- Job: stiffen the front tongue of a drone's 3 mm aluminium floor plate, so that the camera on it does not shake. One piece runs under each side.
- Datum: the plate's rear edge. The tongue ends 216 mm ahead of it. At 156 mm a 60 mm hole leaves only 118 mm of plate width.
- On the plate: a 170 g camera at 202 mm, and a flight controller centred at 141 mm.
- Rivets: 4 mm, in one line 46 mm from the centre line, at 7, 23, 97 and 187 mm.
- The first two also pass through the 2 mm wall of a cross beam above the plate. Their grip is 6.5 to 8.5 mm.
- Free height under the plate: 20 mm.
- Outdoors, with fertiliser dust and daily hosing.
- 40,000 a year. Left and right should be one part.

The plate bends easily: at the hole it has 118 x 3³ / 12 = 266 mm⁴. An equal angle of 15 x 15 x 2 has about 1,160 mm⁴, so two of them raise the stiffness several times over and still fit the 20 mm below.

The 2 mm leg also suits the rivets. With 3 mm of plate and 2 mm of beam the grip is 7 mm, inside the 6.5 to 8.5 range.

The piece is sawn from 6063-T6 angle to 194 mm, so it starts at the plate's edge and ends 7 mm beyond the last rivet. The holes are 4.1 mm and lie 6.5 mm from the flat leg's free edge. That leaves an 8.4 mm rivet head clear of the upright leg.

There are five holes for four rivets. The pattern is symmetrical about the middle, so the same piece turned end for end fits the other side. Anodising protects it from fertiliser.

The part in FreeCAD (millimetres):

```python
"""Nose stringer. Z runs along it from its middle, which lies 97 mm ahead of the plate's rear edge. The rivets' line is x = 0, the plate's underside y = 0, and the upright leg hangs toward -y."""

import FreeCAD as App
import Part
from FreeCAD import Vector

STRINGER_L = 194
STRINGER_LEG = 15
STRINGER_T = 2
STRINGER_RIVETS = (-90, -74, 0, 90)
RIVET_HOLE = 4.1
SIDES = (1, -1)


def stringer_section():
    x, leg, t = -8.5, STRINGER_LEG, STRINGER_T
    corners = [(x, 0), (x, -leg), (x + t, -leg), (x + t, -t), (x + leg, -t), (x + leg, 0), (x, 0)]
    return Part.Face(Part.makePolygon([Vector(u, v, -STRINGER_L / 2) for u, v in corners]))


STRINGER_HOLES = [
    Part.makeCylinder(RIVET_HOLE / 2, STRINGER_T + 1, Vector(0, 0.5, z), Vector(0, -1, 0))
    for z in sorted({s * z for z in STRINGER_RIVETS for s in SIDES})
]

stringer = stringer_section().extrude(Vector(0, 0, STRINGER_L))
stringer = stringer.cut(STRINGER_HOLES)

result = stringer
Part.show(result)
```
